In a flexible impeller pump, this piece sits at the top of the round chamber and bends the vanes, which makes the pump draw and deliver. Axial positions start at the wear plate's face.

- Chamber: 57 mm bore; gasket at 31.38 mm, cover face at 31.59 mm.
- Impeller: 59 mm free diameter, twelve vanes with beaded tips, 27 mm hub.
- Sweep at least 29 mL a turn, in either direction.
- A 19 mm port enters the bore on each side, centred 16.2 mm from the plate, its opening reaching down to 81° from the top. Vane tips must cross it without catching, and water must pass.
- No open path from outlet to inlet over the top.
- An M5 screw from above, 12.7 mm from the plate, reaches 5.2 mm inside the bore wall.
- The wear plate has a top notch, 3.6 mm wide, from 23.7 mm radius outward, and must be kept from turning.
- Sea water at 2 bar. Make 1,000 a year.

The lift follows from the sweep. At 6.5 mm the ring between bore and cam holds π(28.5² − 22²) × 31.59 = 32.6 mL a turn, and 8.5 mm remains above the hub for folded vanes.

The top is level for 20° each side, then ramps run out to 88°, past the ports, and end on the bore in 0.2 mm edges. Two 6.5 mm slots on each side split the ramps into three fingers: the fingers carry the vane tips, the slots pass the water. The solid middle is 22 mm wide, more than one vane pitch, so a vane always closes it. Both sides are alike, for either rotation.

Phosphor bronze suits the sea water. The comb shape is investment cast; seat and ramps are then milled, since the edges are too thin to cast. Both ends are milled too: the length leaves only 0.05 mm to the gasket, finer than a casting holds, and a long cam would keep the cover from sealing.

The cam is 31.33 mm long. A 3 × 1 mm lug on its end holds the wear plate. The M5 hole lies 3 mm off the middle, so a reversed cam will not take its screw.

CAD program (OpenSCAD, mm):

```openscad
// Cam.

$fn = 180;
eps = 0.01;

BORE_D = 57;
FLOOR_X = 42.6;
RIM_X = 75.5;
WEAR_T = 1.52;
LUG_W = 3;
LUG_L = 1;
LUG_R = 24;
CAM_X = FLOOR_X + WEAR_T;
CAM_PLAY = 0.05;  // it ends level with the rim, against the gasket
CAM_L = RIM_X - CAM_X - CAM_PLAY;
CAM_LIFT = 6.5;  // sweeps 32.6 mL a turn, and leaves room for the folded vanes
CAM_TIP = 0.2;  // the fingers run out into the bore in a feather edge
CAM_DWELL = 20;  // degrees each side of the top
CAM_SPAN = 88;  // degrees each side of the top: the fingers bridge the ports and land on the bore
CAM_SCREW_AT = CAM_L / 2 - 3;  // off the middle, so that the cam fits one way round only
CAM_SLOT_W = 6.5;
CAM_SLOT_PITCH = 12;
CAM_LAND = 22;
CAM_SCREW_D = 5;

function polar(r, angle) = [r * cos(angle), r * sin(angle)];

// Points of an arc from angle a to angle b, both ends included.
function arc(r, a, b, centre = [0, 0]) =
    let (n = ceil(abs(b - a) * $fn / 360))
    [for (i = [0:n]) centre + polar(r, a + (b - a) * i / n)];

module slot(length, d) {
    hull()
        for (side = [-1, 1])
            translate([side * (length - d) / 2, 0])
                circle(d = d);
}

// The cam seen from the cover: a dwell at the top, and a ramp that runs out into the bore at each side.
module cam_outline() {
    seat = BORE_D / 2;
    dwell = seat - CAM_LIFT;
    tip = polar(seat - CAM_TIP, 90 - CAM_SPAN);

    // The ramp is tangent to the dwell, so its centre lies on the radius through their joint.
    top = 90 - CAM_DWELL;
    chord = polar(dwell, top) - tip;
    ramp_r = (chord * chord) / (2 * (chord * polar(1, top)));
    ramp_c = polar(dwell - ramp_r, top);
    ramp_end = atan2(tip[1] - ramp_c[1], tip[0] - ramp_c[0]);
    step = 360 / $fn;

    polygon(concat(
        arc(seat, 90 - CAM_SPAN, 90 + CAM_SPAN),
        arc(ramp_r, 180 - ramp_end, 180 - top, [-ramp_c[0], ramp_c[1]]),
        arc(dwell, 90 + CAM_DWELL - step, 90 - CAM_DWELL + step),  // the ramps hold its end points
        arc(ramp_r, top, ramp_end, ramp_c)
    ));
}

// The cam from start to end, with the slots between its fingers.
module cam_comb() {
    difference() {
        linear_extrude(height = CAM_L)
            cam_outline();
        for (x = [-1, 1], z = [-1, 1])
            translate([x * (CAM_LAND + BORE_D) / 2, 0, CAM_L / 2 + z * CAM_SLOT_PITCH / 2])
                rotate([90, 0, 0])
                    linear_extrude(height = 2 * BORE_D, center = true)
                        slot(BORE_D, CAM_SLOT_W);
    }
}

module lug() {
    translate([0, 0, -LUG_L])
        linear_extrude(height = LUG_L + eps)
            intersection() {
                cam_outline();
                translate([0, LUG_R + BORE_D / 2])
                    rotate(90)
                        slot(BORE_D, LUG_W);
            }
}

module screw_hole() {
    translate([0, 0, CAM_SCREW_AT])
        rotate([-90, 0, 0])
            cylinder(d = CAM_SCREW_D, h = BORE_D / 2 + 1);
}

difference() {
    union() {
        cam_comb();
        lug();
    }
    screw_hole();
}
```
